- Joins a lifting slide to the horizontal rail that it carries, on both gantries of a picking robot. The same piece must serve the left and the right post.
- Datum: the centre of the slide's face, 40 mm wide and 148 mm tall, with M5 threads at ±14 mm across and ±66 mm up and down.
- The rail is 40 mm high, its centreline 19 mm below the datum. It has M5 threads on that line, 28 mm left and right, open toward the slide.
- A support for a cable rod sits on the rail's side, 53 mm above the datum and 28 mm outboard, on two M4 screws, one above the other, 32 mm apart.
- Load: 300 N down, and 60 N·m tipping the rail forward.
- Outdoors. 80 a year.

This is a flat plate, 70 × 148 × 8 mm, laser-cut from 6061-T6, then tapped and countersunk.

The width comes from the rail's screws. They enter from the slide's side at ±28 mm, so their 8.5 mm heads stand beside the 40 mm slide, and 70 mm leaves 7 mm from hole centre to edge. The height matches the slide.

If the plate alone took the 60 N·m at the rail's screws, the section left between the holes would see 60,000 / (59 × 8² / 6) = 95 MPa, well under the yield of about 276 MPa. The slide behind it helps. The rail tips about its edge, 20 mm from the single row of screws, which puts about 1,500 N on each.

Four countersunk M5 screws hold the plate to the slide. M4 threads for the rod support are on both sides, so one piece fits either post. They pass through the full 8 mm, two diameters.

The part in build123d (millimetres):

```python
"""Lift plate."""

from build123d import *

DOWN = (0, 0, -1)
UNDER_TOP = (Align.CENTER, Align.CENTER, Align.MAX)
CLEAR = {3: 3.4, 4: 4.5, 5: 5.5, 6: 6.6, 8: 9, 10: 11}
COUNTERSINK = {3: 6.9, 4: 9.2, 5: 11.4, 8: 18.2}


def corners(a, b, z=0):
    return [(i * a, j * b, z) for i in (-1, 1) for j in (-1, 1)]


SADDLE_L = 148
MOUNT_ACROSS, MOUNT_WIDE = 14, 66
LIFT_PLATE_W, LIFT_PLATE_T, RAIL_DROP, RAIL_SCREW_X = 70, 8, 19, 28
ROD_Z = 53
ROD_HOLDER_X = 28
ROD_HOLDER_HOLES = 16


def entering(point, way):
    """The place of a hole or screw that enters at a point and runs that way."""
    return Plane(origin=point, z_dir=-Vector(way)).location


def holes(points, way, d, depth):
    with Locations(*[entering(p, way) for p in points]):
        Cylinder(d / 2, depth, align=UNDER_TOP, mode=Mode.SUBTRACT)


def countersinks(points, way, size, depth):
    holes(points, way, CLEAR[size], depth)
    with Locations(*[entering(p, way) for p in points]):
        Cone(0, COUNTERSINK[size] / 2, COUNTERSINK[size] / 2, align=UNDER_TOP, mode=Mode.SUBTRACT)


LIFT_PLATE_MOUNTS = corners(MOUNT_ACROSS, MOUNT_WIDE, LIFT_PLATE_T)
LIFT_PLATE_RAIL_HOLES = [(k * RAIL_SCREW_X, -RAIL_DROP, LIFT_PLATE_T) for k in (-1, 1)]
LIFT_PLATE_HOLDER_HOLES = [(x, ROD_Z + y, LIFT_PLATE_T) for x, y, _ in corners(ROD_HOLDER_X, ROD_HOLDER_HOLES)]

with BuildPart() as plate:
    with BuildSketch():
        RectangleRounded(LIFT_PLATE_W, SADDLE_L, 4)
    extrude(amount=LIFT_PLATE_T)
    countersinks(LIFT_PLATE_MOUNTS, DOWN, 5, LIFT_PLATE_T)
    holes(LIFT_PLATE_RAIL_HOLES, DOWN, CLEAR[5], LIFT_PLATE_T)
    holes(LIFT_PLATE_HOLDER_HOLES, DOWN, 4, LIFT_PLATE_T)

result = plate.part
```
